A robotic mower's battery, 71 × 97 × 24 mm and 340 g, sits in a bay in the underside, and this part closes the bay against a hose (IPX5) and carries the battery. Taking the middle of the bay's 73 × 99 mm mouth as origin and the flat floor round it as zero height, the battery's underside must rest 2 mm above the floor, pressed down by a foam pad; a foam gasket 84 × 110 mm outside, 5 mm wide and 2 mm thick lies on the floor and seals when squeezed to 1.4 mm; and holes for 3.5 mm screws wait at (±24, ±59) and (±46.5, 0). A key switch begins 77 mm to one side and a blade guard 61 mm behind, the part may hang 12 mm below the floor with its screw heads, and 30,000 are needed a year.

The gasket sets the height of everything here. Foam squeezed too far stays flat, so a 1.4 mm pad round each screw meets the floor and stops the squeeze at 30 %, however hard the screw is driven.

The six screws lie outside the gasket, so their holes need no seals of their own.

The plate is 103 × 132 mm and 3.5 mm thick. Four ribs, 1.8 mm thick, run along the short side of the bay and rise 3.4 mm from the plate to the battery's underside. They carry the battery and stiffen the plate between the screws.

ABS suits a shaded part that may meet stones. It is injection moulded between two plain halves, parted at the sealing face, with no slides. The lower edge is bevelled by about 1 mm. With screw heads it hangs about 8 mm below the floor.

CAD program (FreeCAD, mm):

```python
"""Battery cover, drawn in its place in the mower: x runs forward and z up.

The middle of the bay's mouth is at x = 62, y = 0, and the floor round it at z = 70.
"""

import math

import FreeCAD as App
import Part
from FreeCAD import Vector

WALL, DRAFT = 3.5, 0.6
FLOOR_FRONT = 70
BAY = (26, 98, 49, 98)  # battery bay: x from, x to, half width, ceiling
BATTERY_Z = 72
COVER_SCREWS = [*((x, y) for x in (38, 86) for y in (-59, 59)), (BAY[0] - 10.5, 0), (BAY[1] + 10.5, 0)]
GASKET_SET = 1.4
CLEAR = 3.9


def face(points):
    return Part.Face(Part.makePolygon(points + points[:1]))


def stack(x0, x1, half, r, *levels):
    """A solid through the rounded oblong at levels of (z, inset), from the top down."""
    xa, xb, y = x0 + r, x1 - r, half - r  # centres of the corners
    along = face(
        [Vector(xa, half - inset, z) for z, inset in levels]
        + [Vector(xa, inset - half, z) for z, inset in reversed(levels)]
    ).extrude(Vector(xb - xa, 0, 0))
    across = face(
        [Vector(x1 - inset, -y, z) for z, inset in levels]
        + [Vector(x0 + inset, -y, z) for z, inset in reversed(levels)]
    ).extrude(Vector(0, 2 * y, 0))
    corner = face(
        [Vector(0, 0, levels[0][0])]
        + [Vector(r - inset, 0, z) for z, inset in levels]
        + [Vector(0, 0, levels[-1][0])]
    ).revolve(Vector(0, 0, 0), Vector(0, 0, 1), 90)
    corners = [
        corner.rotated(Vector(0, 0, 0), Vector(0, 0, 1), angle).translated(Vector(cx, cy, 0))
        for cx, cy, angle in ((xb, y, 0), (xa, y, 90), (xa, -y, 180), (xb, -y, 270))
    ]
    return along.multiFuse([across] + corners).removeSplitter()


def lean(height, draft=DRAFT):
    return abs(height) * math.tan(math.radians(draft))


def peg(x, y, d, z0, z1):
    """A boss or a core pin, d across at z0 and narrowing toward z1."""
    return Part.makeCone(d / 2, d / 2 - lean(z1 - z0), z1 - z0, Vector(x, y, z0))


def rib(x0, x1, y, t, z0, z1):
    """A rib along x, t thick at its root z0."""
    inset = lean(z1 - z0)
    # a wedge narrows along its y, so it is drawn lying down and then stood up
    wedge = Part.makeWedge(
        x0, z0, -t / 2, -t / 2 + inset, x0 + inset,
        x1, z1, t / 2, t / 2 - inset, x1 - inset,
    )
    return wedge.rotated(Vector(0, 0, 0), Vector(1, 0, 0), 90).translated(Vector(0, y, 0))


x0, x1, half, _ = BAY
top = FLOOR_FRONT - GASKET_SET
cover = stack(x0 - 15.5, x1 + 15.5, half + 17, 14, (top, 0), (top - 2, 0.1), (top - WALL, 1.1))

# pads that limit the gasket's squeeze
pads = [peg(x, y, 7, top, FLOOR_FRONT) for x, y in COVER_SCREWS]
holes = [peg(x, y, CLEAR + 0.1, top - WALL, FLOOR_FRONT) for x, y in COVER_SCREWS]
cover = cover.multiFuse(pads).cut(Part.makeCompound(holes))

# ribs that carry the battery
ribs = [rib(x0 + 1, x1 - 1, y, 1.8, top, BATTERY_Z) for y in (-40, -14, 14, 40)]
cover = cover.multiFuse(ribs).removeSplitter()

result = cover
Part.show(result)
```
